This latch keeps a motor breaker closed until a light push frees it. Positions are in mm from its pivot, a fixed 3 mm pin; "back" is toward the outgoing wires.

It carries a roller, 7.8 in diameter and 9.5 long, on a 2 mm pin held in the latch, 7.5 back and 18 up. The breaker's lever pushes this roller straight away from the pivot with 71 N. Spacers on the pivot pin leave 12.4 for the latch.

The trip shaft, 8 round, lies in the way at 9.5 back and 4 up. The latch must pass in front of it and still swing 9° backward. The shaft's heel comes down on the latch 14.8 back, 0.2 below pivot level. A return spring, 4.6 outside, pushes up 7.5 back, with its top 6.5 below the pivot.

It works inside a closed case. One per breaker, 20,000 a year.

Two cheeks and a web make a stirrup that holds the roller at both ends. The web passes under the trip shaft and gives the return spring its seat.

The cheeks rise in front of the shaft with a gap of 1.5 mm. Their rear edge lies 4 mm behind the pivot, so a 9° swing leaves 9.5 × cos 9° − 4 × sin 9° − 4 − 4 = 0.76 mm of that. The shaft's play of 0.1 mm in its bearings, the latch's 0.05 mm on its pin and the 0.2 mm that the pin's steel frame can shift on its screws in the case can use up 0.35 mm, which leaves 0.76 − 0.35 = 0.4 mm for the parts' tolerances. A gap of 0.8 mm would leave only 0.06 mm at full swing, 0.29 mm less than these plays, and the latch could catch on the shaft before it frees the lever. Behind the shaft each cheek ends in a tail under the shaft's heel.

The lever's push runs through the pivot, so it neither opens nor shuts the latch, and 1 mm sheet is enough: 71 / 2 = 35.5 N a cheek puts 35.5 / (2 × 1) = 18 MPa under the roller's pin. The stirrup is 12 mm wide outside and 10 mm inside, which leaves the roller 0.25 mm at each end.

A progressive die folds it, and the holes for the roller's pin are reamed in line. Stainless 304 needs no plating, so the holes keep their size.

CAD program (build123d, mm):

```python
"""Release latch. A stirrup that ties the roller to a pin in the steel frame. 5 N at the roller, or 2.5 N at the magnets' plungers that turn the trip shaft, roll it off the lever's nose.

The pivot lies at y = -19.5, z = 34, not at the origin; back is -y, and up is +z.
"""

from itertools import pairwise
from math import atan2, cos, degrees, radians, sin
from build123d import *

GRIP = 0.03
BREAKER_SEAM = 38
LINK_PIN = 3
LINK_PLAY = 0.1
RELEASE_AT = (-29, BREAKER_SEAM)
RELEASE_D = 8
LATCH_AT, LATCH_T, LATCH_W, LATCH_WEB, LATCH_WEB_Z = (-19.5, 34), 1, 12, (-33.3, -22), 27.5
LATCH_TAIL_Y, LATCH_LASH = -34.3, 0.2  # where the release shaft's heel meets it, and after how much travel
ROLLER_AT = (-27, 52)
ROLLER_PIN = 2


def polar(radius, angle, centre=(0, 0)):
    return centre[0] + radius * cos(radians(angle)), centre[1] + radius * sin(radians(angle))


def swung(point, angle, centre=(0, 0)):
    """Where a point of a lever lies when the lever, pivoted at centre, is turned by angle."""
    return polar(point[1], angle + 90, polar(point[0], angle, centre))


def bearing(start, end):
    return degrees(atan2(end[1] - start[1], end[0] - start[0]))


def both_sides(half):
    """The right half of a profile, followed by its mirror image."""
    return [*half, *[(-p[0], *p[1:]) for p in reversed(half)]]


def outline(corners):
    """A polygon; a third number at a corner is its radius."""
    with BuildSketch() as sketch:
        Polygon(*[c[:2] for c in corners], align=None)
        for corner in corners:
            if len(corner) > 2 and corner[2]:
                fillet(sketch.vertices().sort_by_distance((*corner[:2], 0))[0], corner[2])
    return sketch.sketch


def circles(d, at=((0, 0),)):
    with BuildSketch() as sketch:
        with Locations(*at):
            Circle(d / 2)
    return sketch.sketch


def strip(line, t):
    """The section of bent sheet along its centre line; a third number at a bend is its inside radius, else t."""
    points = [Vector(*p[:2]) for p in line]
    normals = [Vector(a.Y - b.Y, b.X - a.X).normalized() for a, b in pairwise(points)]
    faces = {1: [], -1: []}
    for given, point, (before, after) in zip(line, points, pairwise([normals[0], *normals, normals[-1]])):
        radius, turn = given[2] if len(given) > 2 else t, before.cross(after).Z
        for hand, corners in faces.items():
            corner = point + (before + after) * (hand * t / 2 / (1 + before.dot(after)))
            corners.append((corner.X, corner.Y, 0 if abs(turn) < 1e-9 else radius + t * (turn * hand < 0)))
    return outline(faces[1] + faces[-1][::-1])


def pad(sketch, span, plane=Plane.XY, draft=0, mode=Mode.ADD):
    """Extrudes a sketch between two heights over a plane; with draft it narrows toward the second."""
    height = span[1] - span[0]
    solids = extrude(sketch, amount=abs(height), dir=(0, 0, 1), mode=Mode.PRIVATE).solids()
    if draft:
        solids = [solid.draft(solid.faces().filter_by(Plane.XY, reverse=True), Plane.XY, draft) for solid in solids]
    place = plane.offset(span[0]).location
    add([place * (solid if height > 0 else solid.mirror(Plane.XY)) for solid in solids], mode=mode)


def pad_x(sketch, span, draft=0, mode=Mode.ADD):
    """A sketch in y and z, extruded along x."""
    pad(sketch, span, Plane.YZ, draft, mode)


def cut_x(sketch, span, draft=0):
    pad_x(sketch, span, draft, Mode.SUBTRACT)


def pad_y(sketch, span, draft=0, mode=Mode.ADD):
    """A sketch in x and z, extruded along y."""
    pad(sketch, (-span[0], -span[1]), Plane.XZ, draft, mode)


LATCH_LEAN = bearing(LATCH_AT, ROLLER_AT) - 90

half, mid, neck = LATCH_W / 2, LATCH_T / 2, LATCH_WEB_Z + 3
# The throat lies 1.5 in front of the release shaft; a swing of 9 degrees and the plays leave 0.4 of that
(back, front), heel, throat = LATCH_WEB, RELEASE_AT[1] - RELEASE_D / 2 - LATCH_LASH, RELEASE_AT[0] + RELEASE_D / 2 + 1.5
head = [(*swung((s * 3.2, 3.2), LATCH_LEAN, ROLLER_AT), 3) for s in (-1, 1)]
cheek = outline([
    (back, neck), (LATCH_TAIL_Y - 1.2, neck + 1.5, 1), (LATCH_TAIL_Y - 1.2, heel, 1), (LATCH_TAIL_Y + 0.8, heel, 1), (LATCH_TAIL_Y + 2, heel - 0.8, 1),
    (throat, heel - 0.8, 2), (throat, RELEASE_AT[1] + 4, 4), *head, (LATCH_AT[0] + 1.5, RELEASE_AT[1] + 5, 8),
    (LATCH_AT[0] + 3.5, LATCH_AT[1] + 1, 4), (LATCH_AT[0] + 3.5, neck, 3), (front, neck),
])
with BuildPart() as latch:
    pad_y(strip(both_sides([(half - mid, neck), (half - mid, LATCH_WEB_Z + mid)]), LATCH_T), LATCH_WEB)
    for s in (-1, 1):
        pad_x(cheek, (s * half, s * (half - LATCH_T)))
    cut_x(circles(LINK_PIN + LINK_PLAY, [LATCH_AT]) + circles(ROLLER_PIN - GRIP, [ROLLER_AT]), (-half, half))

result = latch.part
```
